This part joins a servo to the turntable of a robot arm and centres both in a roller ring. Heights count from the ring's lower face. The inner race has a 70 mm bore, is 74 mm outside and 5 mm wide; a fixed ring of 78 mm bore surrounds the space below it. The servo's case ends at −3 mm. Its horn, 26 mm across, ends at +2.5 mm and has six M3 threads on a 20 mm circle, with two reamed 3 mm holes at (−5, ±8.66) mm, each midway between two of them. The turntable lands on the race's top. It brings a 9.95 mm spigot 2 mm long, four M4 screws at (±22, ±8) mm and two 3 mm pins at (±22, 0). Round the spigot its underside has a recess for screw heads, 28 mm across and 2 mm deep. A cable plug of 10 × 5.3 mm must pass at (0, 27.5) mm. Stall torque is 10 N m, tipping moment 7.8 N m. Yearly need: 400.

Everything here is about one axis, so the hub is turned from aluminium 6061-T6, and the holes are milled afterwards. The journal and the 10 mm pilot bore are cut in one chucking; the horn's seat follows in jaws bored to that journal.

A 2 mm flange, 74 mm across, carries the race from below and stays 1 mm above the servo. The journal is 4.85 mm high, so the race stands 0.15 mm proud and the turntable clamps it.

The horn sits 4.5 mm deep in the hub, under a 2.35 mm web. One dowel locates it and can take the stall torque alone: 10 / 0.010 = 1,000 N on 3 × 2.35 mm is 142 MPa, about half of the alloy's yield strength.

The turntable's pins find 3.1 mm holes, because the spigot already centres it. A 12 mm hole passes the plug.

CAD program (CadQuery, mm):

```python
"""Turntable hub. Its z = 0 is the flange's lower face, 2 mm below the roller ring's lower face.

TABLE_Z, RACE_Z, HUB_Z, FLOOR_Z and J1_FACE are heights over the underside of the arm's base.
"""

import math
import cadquery as cq

CLEAR = {2.5: 2.7, 3: 3.4, 4: 4.5, 5: 5.5}
LEAD = 0.4
PIN_PRESS = 0.02


def ring(radius, angles):
    return [(radius * math.cos(math.radians(a)), radius * math.sin(math.radians(a))) for a in angles]


def both(values):
    return [sign * v for v in values for sign in (-1, 1)]


TABLE_Z = 58  # top of the turntable
BIG_DEPTH, BIG_HORN_D, BIG_HORN_H, BIG_CIRCLE = 40, 26, 5.5, 10
BIG_HORN_ANGLES = range(0, 360, 60)
BIG_DOWELS = ring(BIG_CIRCLE, (210, 330))
BEARING_BORE, BEARING_INNER, BEARING_WIDTH = 70, 74, 5  # crossed roller ring RAU7005
RACE_SLIP = 0.02
RACE_NIP = 0.15  # the base bearing slides on, and both rings stand proud, so that their flanges clamp them
PLATE_T = 4
SPIGOT_H = 1
FLOOR_Z = PLATE_T + SPIGOT_H
MOUNT_T = 0.5
J1_FACE = FLOOR_Z + MOUNT_T + BIG_DEPTH
TABLE_T = 3
TABLE_BOSS = 1.5
RACE_Z = TABLE_Z - TABLE_T - TABLE_BOSS - BEARING_WIDTH
HUB_FLANGE = 2
PILOT_D = 10
HUB_Z, HUB_H = RACE_Z - HUB_FLANGE, HUB_FLANGE + BEARING_WIDTH - RACE_NIP
HUB_RECESS = J1_FACE + BIG_HORN_H - HUB_Z
CABLE_Y = 27.5
CABLE_HOLE = 12
TABLE_SCREWS = [(x, y) for x in both([22]) for y in both([8])]
TABLE_DOWELS = [(x, 0) for x in both([22])]
HUB_HORN_HOLES = [(y, -x) for x, y in ring(BIG_CIRCLE, BIG_HORN_ANGLES)]
HUB_HORN_DOWEL = [(y, -x) for x, y in BIG_DOWELS[:1]]

RACE_R, SHOULDER_R, HORN_R = (BEARING_BORE - RACE_SLIP) / 2, BEARING_INNER / 2, (BIG_HORN_D + RACE_SLIP) / 2

hub = (
    cq.Workplane("XZ")
    .polyline([
        (SHOULDER_R, 0),
        (SHOULDER_R, HUB_FLANGE),
        (RACE_R, HUB_FLANGE),
        (RACE_R, HUB_H - LEAD),
        (RACE_R - LEAD, HUB_H),
        (PILOT_D / 2 + LEAD, HUB_H),
        (PILOT_D / 2, HUB_H - LEAD),
        (PILOT_D / 2, HUB_RECESS),
        (HORN_R, HUB_RECESS),
        (HORN_R, LEAD),
        (HORN_R + LEAD, 0),
    ])
    .close()
    .revolve(360, (0, 0, 0), (0, 1, 0))
)

hub = (
    hub.faces(">Z").workplane(origin=(0, 0, HUB_H))
    .pushPoints(HUB_HORN_HOLES).hole(CLEAR[3])
    .pushPoints(HUB_HORN_DOWEL).hole(3 - PIN_PRESS)
    .pushPoints(TABLE_SCREWS).hole(4)
    .pushPoints(TABLE_DOWELS).hole(3.1)  # they only clock it
    .pushPoints([(0, CABLE_Y)]).hole(CABLE_HOLE)
)

result = hub
```
